This plate closes the underside of a delivery robot's upper body and ties together two steel beams, which carry the column's bending. Datum: the robot's centre, x to the side.

- The beams lie on it lengthwise at x = ±145. The post screws pass through them too, in holes and keyholes like the plate's, and their heads bear on the beams.
- It rests on four posts with M8 screws (13 mm heads) at x = ±145, 45 and 190 mm behind. For service the rear two screws are only slackened; the upper body then slides 14 mm aft and lifts off over them.
- Cables rise at x = ±88, 45 behind, through bushings made for 25 mm holes in thin sheet.
- The loading deck, with 10 kg on it, is fixed by five M4 standoffs with 7.1 mm shanks: x = ±100, 80 ahead; x = 0, 90 behind; x = ±100, 190 behind.
- Room inside the shells: a squarish oval, 434 mm wide, 251 ahead, 261 behind. With x and y as plain distances from the centre, its edge is (x/217)^4 + (y/251)^4 = 1 in front and (x/217)^7 + (y/261)^7 = 1 at the rear.
- 2,000 a year.

Since the beams take the bending, the plate only has to tie them, hold the deck and close the space. A flat sheet of 2 mm S355 does that, and it suits the cable bushings. It is laser-cut, welded to the beams and powder coated with them.

The outline is 422 mm wide and reaches 246 mm ahead and 255 behind, which leaves 5 to 6 mm to the shells in the middle of each side. Its corners are rounded to 125 and 72 mm to follow them roughly. The gap is least on the flanks, just where the rounding begins: about 2 mm in front (x = ±209, 140 ahead) and 2.7 mm at the rear.

The front post holes are plain 9 mm. The rear ones are keyholes: a 9 mm slot that leads 14 mm forward into a 14 mm hole. When the body slides aft, that hole comes under the 13 mm screw head and the plate lifts over it. Until then the slackened screws keep the body from tipping. Two 25 mm holes pass the cables, and five 7.1 mm holes take the deck's standoffs.

The part in FreeCAD (millimetres):

```python
"""Upper plate."""

import math

import FreeCAD as App
import Part
from FreeCAD import Vector

SIDES = (1, -1)  # the robot's left (+x), then its right
CLEAR = {3: 3.4, 4: 4.5, 5: 5.5, 6: 6.6, 8: 9, 10: 11}  # clearance holes
STANDOFF_D = {3: 4.2, 4: 7.1}
DECK_SCREWS = [(-100, -80), (100, -80), (0, 90), (-100, 190), (100, 190)]
POST_X = 145
POST_Y = (45, 190)
LOOM_HOLES, LOOM_D = [(88, 45), (-88, 45)], 25
UPPER_T = 2
UPPER_PLAN = (211, 246, 255, 125, 72)
POSTS = [(s * POST_X, y) for s in SIDES for y in POST_Y]
KEYHOLE = 14  # the column hooks under the slackened rear screws, which keep it from tipping forward


def pierce(shape, points, d, depth):
    """Holes in a plate that stands on XY."""
    return shape.cut([Part.makeCylinder(d / 2, depth, Vector(x, y, 0)) for x, y in points])


def plan(half, front, rear, front_r, rear_r, thickness):
    """A frame plate with rounded corners."""
    shape = Part.makeBox(2 * half, front + rear, thickness, Vector(-half, -front, 0))
    for y, radius in ((-front, front_r), (rear, rear_r)):
        corners = [
            e for e in shape.Edges
            if abs(e.CenterOfMass.y - y) < 1e-3 and abs(e.CenterOfMass.z - thickness / 2) < 1e-3
        ]
        shape = shape.makeFillet(radius, corners)
    return shape


def keyholes(shape, points, depth):
    """Cuts keyholes for M8 screws, with the way out ahead of them, in a plate that stands on XY."""
    r = CLEAR[8] / 2
    way_out = KEYHOLE / 2
    neck = -KEYHOLE + math.sqrt(way_out**2 - r**2)  # where the slot meets the way out
    outline = Part.Wire([
        Part.Arc(Vector(r, 0, 0), Vector(0, r, 0), Vector(-r, 0, 0)).toShape(),
        Part.LineSegment(Vector(-r, 0, 0), Vector(-r, neck, 0)).toShape(),
        Part.Arc(Vector(-r, neck, 0), Vector(0, -KEYHOLE - way_out, 0), Vector(r, neck, 0)).toShape(),
        Part.LineSegment(Vector(r, neck, 0), Vector(r, 0, 0)).toShape(),
    ])
    hole = Part.Face(outline).extrude(Vector(0, 0, depth))
    return shape.cut([hole.translated(Vector(x, y, 0)) for x, y in points])


plate = plan(*UPPER_PLAN, UPPER_T)
plate = pierce(plate, POSTS[::2], CLEAR[8], UPPER_T)
plate = keyholes(plate, POSTS[1::2], UPPER_T)
plate = pierce(plate, LOOM_HOLES, LOOM_D, UPPER_T)
plate = pierce(plate, DECK_SCREWS, STANDOFF_D[4], UPPER_T)

result = plate
Part.show(result)
```
